A grinder's wheelhead tilts on this part, which closes the saddle round a 50 mm column. Sizes in mm from the column's axis at mid-height, x toward the wheel.

- Saddle: joint at x 10, 156 square. Four M8 screws at y and z ±60 reach x 27. The column's key, y 20.5 to 29.5, slides on the joint face.
- Tilt plate: face at x 48, 156 across, with a 2° scale. Its spigot, 60 x 16, has a 7 wide groove centred 9 behind the face. Three 6.6 wedges, 10 long, press there, driven by M8 screws. One has a hand knob. A 6 pin at y -52 limits the tilt.
- Guide key: M12x1.5 along x, at z -40. It lifts the head with 300 N.
- Column foot: its 63 boss reaches z -65.
- Motor cord: an M4 clip on the +y side.

Abrasive dust, no coolant. Yearly need: 60.

The cap has to fit a tilt socket in front of the column without breaking through. The column's bore ends at x 25 and the socket's floor lies at 31.5, which leaves 6.5 mm of iron.

It is sand-cast. Every side tapers from the joint face, so the pattern lies in one half of the mould and needs no core; bore and socket are cut from the solid.

- **Wedges:** three radial holes, 120° apart, with the knob on top where the hand reaches it. A wedge pointing straight down would run into the guide key's hole.
- **Guide key:** about 20 mm of thread carries the 300 N lift.
- **Saddle screws:** they hold over 17 mm, about two diameters, which suits iron.
- **Joint face:** it is also the front guide of the column's key, so no separate strip is needed.
- **Foot:** a 64 mm recess below z -63 clears the boss.

The rim has one index line for the tilt scale.

CAD program (CadQuery, mm):

```python
"""Saddle cap."""

import math
import cadquery as cq

DRAFT = 1
STOCK = 3
TICK_D = 1.5
COLUMN_D = 50
SWIVEL_PLAY = 0.06
SADDLE_W = 156
KEY_DROP = 40
TILT_FACE = 48
TILT_LOCK_X = 39
STOP_PIN_R = 52
SADDLE_SPLIT = 10
CAP_FRONT = 33
FOOT_ROOM = (64, 15)
STOP_PIN_D = 6
LOCK_D = 8
LOCK_TAP = 26
WEDGE_L = 10
WEDGE_ANGLE = 30
WEDGE_GROOVE_W = 7
WEDGE_TAP = 16
WEDGE_SLOPE = math.tan(math.radians(WEDGE_ANGLE))
LOCK_PITCH = 1.25
SHOE_BORE = 6.8
SADDLE_CLIP_AT = (16, SADDLE_W / 2 + 0.2, -42)  # the screw of the clip that holds the wheel motor's cord
CLEARANCE = {8: 9}
SADDLE_SCREW_D, SADDLE_SCREW_PITCH = 8, 120
CLIP_SCREW_D, CLIP_SCREW_DEPTH = 4, 13
GUIDE_D = 12
TILT_SWIVEL_D, TILT_SWIVEL_L, TILT_SWIVEL_SIDES = 60, 16, (90, 210, 330)


def polar(r, degrees):
    return r * math.cos(math.radians(degrees)), r * math.sin(math.radians(degrees))


def saddle_cap_casting():
    half, parting, top = SADDLE_W / 2, SADDLE_SPLIT - STOCK, TILT_FACE + STOCK
    casting = (
        cq.Workplane("XY")
        .polyline([(parting, 0), (parting, SADDLE_W), (CAP_FRONT, SADDLE_W),
                   (CAP_FRONT, half - 1), (top, half - 1.5), (top, 0)])
        .close()
        .revolve(360, (0, 0, 0), (1, 0, 0))
    )
    casting = casting.edges("%CIRCLE").edges(
        cq.selectors.BoxSelector((CAP_FRONT - 0.1, -half, -half), (CAP_FRONT + 0.1, half, half), boundingbox=True)
    ).fillet(3)
    outline = cq.Sketch().rect(2 * (half + 0.3), 2 * (half + 0.8)).vertices().fillet(3)
    form = (
        cq.Workplane("YZ", origin=(parting, 0, 0))
        .placeSketch(outline)
        .extrude(top - parting, taper=DRAFT)
    )
    return casting.intersect(form)


# Machined faces
cap = saddle_cap_casting().intersect(
    cq.Workplane("YZ", origin=(SADDLE_SPLIT, 0, 0))
    .rect(2 * SADDLE_W, 2 * SADDLE_W)
    .extrude(TILT_FACE - SADDLE_SPLIT)
)

# Column bore
cap = cap.cut(cq.Workplane("XY").circle(COLUMN_D / 2).extrude(SADDLE_W, both=True))
cap = cap.cut(
    cq.Workplane("XY", origin=(0, 0, FOOT_ROOM[1] - SADDLE_W / 2))
    .circle(FOOT_ROOM[0] / 2)
    .extrude(-SADDLE_W)
)  # passes over the foot's boss

# Swivel socket, with a lead-in at its open end
r, lead, floor = TILT_SWIVEL_D / 2, 0.5, TILT_FACE - TILT_SWIVEL_L - 0.5
cap = cap.cut(
    cq.Workplane("XY")
    .polyline([(TILT_FACE, 0), (TILT_FACE, r + lead), (TILT_FACE - lead, r), (floor, r), (floor, 0)])
    .close()
    .revolve(360, (0, 0, 0), (1, 0, 0))
)

# The holes of the lock knob and its wedge screws: the thread lies next to the point, and the rest is clear
root = (TILT_SWIVEL_D - SWIVEL_PLAY) / 2 - WEDGE_GROOVE_W * WEDGE_SLOPE
back = root + WEDGE_GROOVE_W / 2 * WEDGE_SLOPE + WEDGE_L
for k, side in enumerate(TILT_SWIVEL_SIDES):
    axis = cq.Workplane(cq.Plane(origin=(TILT_LOCK_X, 0, 0), xDir=(1, 0, 0), normal=(0, *polar(1, side))))
    tap = WEDGE_TAP if k else LOCK_TAP
    cap = (
        cap.cut(axis.workplane(offset=back - WEDGE_L).circle(SHOE_BORE / 2).extrude(WEDGE_L))
        .cut(axis.workplane(offset=back - 2 * LOCK_PITCH).circle(LOCK_D / 2).extrude(SADDLE_W))
        .cut(axis.workplane(offset=back + tap).circle(CLEARANCE[LOCK_D] / 2).extrude(SADDLE_W))
    )

# Index mark, guide, stop pin and saddle screws
face = cq.Workplane("YZ", origin=(TILT_FACE, 0, 0))
cap = (
    cap.cut(face.pushPoints([polar(SADDLE_W / 2 - 1.2, 60)]).circle(TICK_D / 2).extrude(-5.5))
    .cut(face.pushPoints([(0, -KEY_DROP)]).circle(GUIDE_D / 2).extrude(-TILT_FACE))
    .cut(face.pushPoints([(-STOP_PIN_R, 0)]).circle(STOP_PIN_D / 2).extrude(-10))
    .cut(
        face.rarray(SADDLE_SCREW_PITCH, SADDLE_SCREW_PITCH, 2, 2)
        .circle(SADDLE_SCREW_D / 2)
        .extrude(-TILT_FACE)
    )
)

# Cord clip screw
clip_x, clip_y, clip_z = SADDLE_CLIP_AT
cap = cap.cut(
    cq.Workplane("XZ", origin=(clip_x, clip_y + 2, clip_z))
    .circle(CLIP_SCREW_D / 2)
    .extrude(CLIP_SCREW_DEPTH)
)

result = cap
```
